- Holds a NEMA 23 motor square and central on a gearhead. Distances run from the gearhead's face.
- Gearhead: 62 mm square, spigot 38.06 × 2 mm, four M4 threads at ±14 and ±22.5 mm.
- Motor: flange 56.4 mm square, pilot 38.06 × 1.6 mm, four holes on a 47.14 mm square, fixed by M4 screws from the motor's side that reach in up to 9.2 mm.
- Between them a coupling turns, 15.1 mm in radius, ending at 13.5. Its screw must be tightened with the motor fitted; it passes 9.5 mm off the axis at 8.
- 1.69 N m, plus the motor's weight.
- Dry surroundings, light weight wanted.
- Yearly need: 400.

Coupling and motor pilot need 13.5 + 1.6 = 15.1 mm, so a length of 16 leaves 0.9 mm between them.

Gearhead spigot and motor pilot have the same diameter. One straight 38.1 mm bore therefore takes both and lines them up, with no second seat that could be off centre. It also clears the coupling by 4 mm.

The adapter goes on first. Its four screws have their heads sunk 4.5 mm, so the motor's flange lies flat over them. The motor's own M4 threads run right through at the NEMA corners. A 6 mm hole from one side meets the coupling's screw; it is wide enough for a key.

Torque and weight are small, so 6061 does. The bore and the holes parallel to it are made in one set-up. The outline keeps the gearhead's 62 mm square, with corners of 3.5 mm.

The model, in build123d:

```python
"""Motor adapter."""

import math
from build123d import *

LEAD = 0.3  # lead-in chamfer
CLEAR = {3: 3.4, 4: 4.5}
HEAD_ROOM = {3: 6, 4: 7.5}
FRAME = 62
ADAPTER_X = 93.5
MOTOR_X = 109.5
COLLET_X = 96
COLLAR_W = 11
COLLAR_SCREW_Y = 9.5
ADAPTER_SCREW_AT = (14, 22.5)
ADAPTER_SCREW_SUNK = 4.5
ACCESS_D, ACCESS_X = 6, COLLET_X + COLLAR_W / 2
ADAPTER_CORNER_R, ADAPTER_EDGE = 3.5, 0.8
NEMA_HOLES = 47.14
NEMA_PILOT_D = 38.1
UP = (Align.CENTER, Align.CENTER, Align.MIN)


def mirrored(x, y):
    return [(x, y), (-x, y), (-x, -y), (x, -y)]


def contour(start, rows, bore=False):
    """(radius, height over start) along a shaft or a bore, from rows of (diameter, where it ends[, chamfer of its open edges, or of each])."""
    way, points, z0 = -1 if bore else 1, [], 0
    for k, (d, end, *own) in enumerate(rows):
        z1, ends = end - start, []
        for other, size in zip((k - 1, k + 1), (own or [LEAD]) * 2):
            step = way * (d - rows[other][0]) / 2 if 0 <= other < len(rows) else math.inf
            ends.append(min(size, step / 2) if d and step > 0.25 else 0)
        points += [(d / 2 - way * ends[0], z0)] * bool(ends[0]) + [(d / 2, z0 + ends[0]), (d / 2, z1 - ends[1])] + [(d / 2 - way * ends[1], z1)] * bool(ends[1])
        z0 = z1
    return points


def half_section(outside, inside=None):
    with BuildSketch(Plane.XZ) as section:
        Polygon(*outside, *(inside or [(0, outside[0][1]), (0, outside[-1][1])])[::-1], align=None)
    return section.sketch


ADAPTER_L = MOTOR_X - ADAPTER_X
NEMA_CORNERS = mirrored(NEMA_HOLES / 2, NEMA_HOLES / 2)


def adapter_outline():
    with BuildSketch() as square:
        RectangleRounded(FRAME, FRAME, ADAPTER_CORNER_R)
    return square.sketch


with BuildPart() as adapter:
    extrude(adapter_outline(), ADAPTER_L)
    chamfer(adapter.edges().group_by(Axis.Z)[-1], ADAPTER_EDGE)
    revolve(half_section(contour(0, [(NEMA_PILOT_D, ADAPTER_L)], bore=True)), Axis.Z, mode=Mode.SUBTRACT)
    with Locations(NEMA_CORNERS):
        Hole(4 / 2)
    with Locations([(x, y, ADAPTER_L) for x, y in mirrored(*ADAPTER_SCREW_AT)]):
        CounterBoreHole(CLEAR[4] / 2, HEAD_ROOM[4] / 2, ADAPTER_SCREW_SUNK)
    with Locations(Plane.YZ * Pos(COLLAR_SCREW_Y, ACCESS_X - ADAPTER_X)):
        Cylinder(ACCESS_D / 2, FRAME, align=UP, mode=Mode.SUBTRACT)

result = adapter.part
```
